- Closes the top of a six-arm drone's hub and carries its avionics. Datum: hub centre, X right, Y to the nose; arms every 60° from X.
- Below, on each arm, clamps 10 mm long stand at radii 52 and 104 mm. Each has a tapped M3 hole 14.5 mm to one side of the arm and a 5.5 mm screw head, turned by a 2.5 mm key, 14.5 mm to the other, where the clamp is slit.
- Inner heads lie anticlockwise of the arm, but clockwise at 120° and 300°. Outer heads lie opposite.
- Above, M3 fixings: (±33, ±30), (±41, ±14.5), (±24, 92) and (-84.9, -49).
- Cable grommets: one for a 25 mm hole at the centre, six for 18 mm holes at radius 60, midway between arms.
- Six speed controllers below, between the arms, need air.
- Each arm lifts 23.4 N at radius 500. A matching plate lies 31 mm below, mid-plane to mid-plane.
- Dry outdoor use; 30 a year.

Each arm brings 23.4 x 500 = 11.7 N m. Two plates 31 mm apart take that as about 377 N of push and pull, so a flat 2 mm sheet of 6061-T6 will do. Laser cutting makes every hole and window in one pass and needs no tooling.

The outline is a twelve-sided polygon, 224 mm across flats. Its edge lies 3 mm beyond the outer clamps.

The key holes are 4 mm: the key passes, but the 5.5 mm screw heads can't come out, so a slackened screw isn't lost in the field.

Six 36 x 38 mm windows lie over the arms, between inner and outer clamps, where nothing is fixed. Four more, 32 x 34 mm, open the bays above the speed controllers. The other two bays stay solid under the fixings at (±24, 92) and (-84.9, -49).

CAD program (build123d, mm):

```python
"""Upper hub plate."""

from build123d import *

M3_CLEAR = 3.4
ARM_ANGLES = [60, 0, 300, 240, 180, 120]  # rotors 1 to 6, clockwise from the nose
CLAMP_PITCH = 29
ROOT_CLAMP_R = (52, 104)
KEY_HOLE = 4
SLIT_SIDES = [1, 1, -1] * 2  # of each arm's inner clamp, where nothing stands over its screw; the outer one is slit on the other side
PLATE_T = 2
HUB_APOTHEM, HUB_CORNER = 112, 8
BAY_ANGLES = [a + 30 for a in ARM_ANGLES]
HUB_WINDOW_R, HUB_WINDOW = 78, (36, 38)
LEAD_HOLE_R = 60
LEAD_HOLE = 18
BAY_WINDOW_R, BAY_WINDOW = 88, (32, 34)
GROMMET_HOLE = 25
ESC = (40, 22, 8)
ESC_TIE_R = 90
TIE_SLOT = (6, 2.4)
DECK_POST_PITCH = (66, 60)
DAMPER_PITCH = (82, 29)
COMPUTER_Y = 92
COMPUTER_PITCH = 48
GPS_R = 98
GPS_ANGLE = 210


def turned(point, angle):
    """A point of the plan, turned about the upright axis."""
    v = Vector(*point).rotate(Axis.Z, angle)
    return v.X, v.Y


def square(pitch_x, pitch_y=None):
    return [(i * pitch_x / 2, j * (pitch_y or pitch_x) / 2) for i in (-1, 1) for j in (-1, 1)]


def clamp_spots(*asides):
    """Points of the plan that lie so far from each root clamp's middle, toward its slit."""
    return [turned((r, side * aside), a) for r, a, side in CLAMP_STATIONS for aside in asides]


CLAMP_STATIONS = [(r, a, way * side) for r, way in zip(ROOT_CLAMP_R, (1, -1)) for a, side in zip(ARM_ANGLES, SLIT_SIDES)]
LID_BOLTS, CLAMP_BOLTS = clamp_spots(-CLAMP_PITCH / 2), clamp_spots(CLAMP_PITCH / 2)
DAMPER_SPOTS, DECK_SPOTS = square(*DAMPER_PITCH), square(*DECK_POST_PITCH)
GPS_SPOT = turned((GPS_R, 0), GPS_ANGLE)
COMPUTER_SPOTS = [(side * COMPUTER_PITCH / 2, COMPUTER_Y) for side in (-1, 1)]
TIE_SLOTS = [(ESC_TIE_R, side * (ESC[1] + TIE_SLOT[1]) / 2) for side in (-1, 1)]


def hub_plate(bolts, holes, hole_d, bay_windows, tie_slots):
    with BuildPart() as plate:
        with BuildSketch() as outline:
            RegularPolygon(HUB_APOTHEM, 12, major_radius=False, rotation=15)
            fillet(outline.vertices(), HUB_CORNER)
            Circle(GROMMET_HOLE / 2, mode=Mode.SUBTRACT)
            with PolarLocations(HUB_WINDOW_R, 6):
                RectangleRounded(*HUB_WINDOW, 8, mode=Mode.SUBTRACT)
            with PolarLocations(LEAD_HOLE_R, 6, 30):
                Circle(LEAD_HOLE / 2, mode=Mode.SUBTRACT)
            with Locations(*bolts):
                Circle(M3_CLEAR / 2, mode=Mode.SUBTRACT)
            with Locations(*holes):
                Circle(hole_d / 2, mode=Mode.SUBTRACT)
            for angle in bay_windows:  # air for the speed controllers
                with Locations(Rot(0, 0, angle) * Pos(BAY_WINDOW_R, 0)):
                    RectangleRounded(*BAY_WINDOW, 8, mode=Mode.SUBTRACT)
            for angle in tie_slots:
                with Locations(*[Rot(0, 0, angle) * Pos(*spot) for spot in TIE_SLOTS]):
                    SlotOverall(*TIE_SLOT, mode=Mode.SUBTRACT)
        extrude(amount=PLATE_T)
    return plate.part


bolts = [*LID_BOLTS, *DECK_SPOTS, *DAMPER_SPOTS, *COMPUTER_SPOTS, GPS_SPOT]

result = hub_plate(bolts, CLAMP_BOLTS, KEY_HOLE, [a for a in BAY_ANGLES if a not in (90, GPS_ANGLE)], [])
```
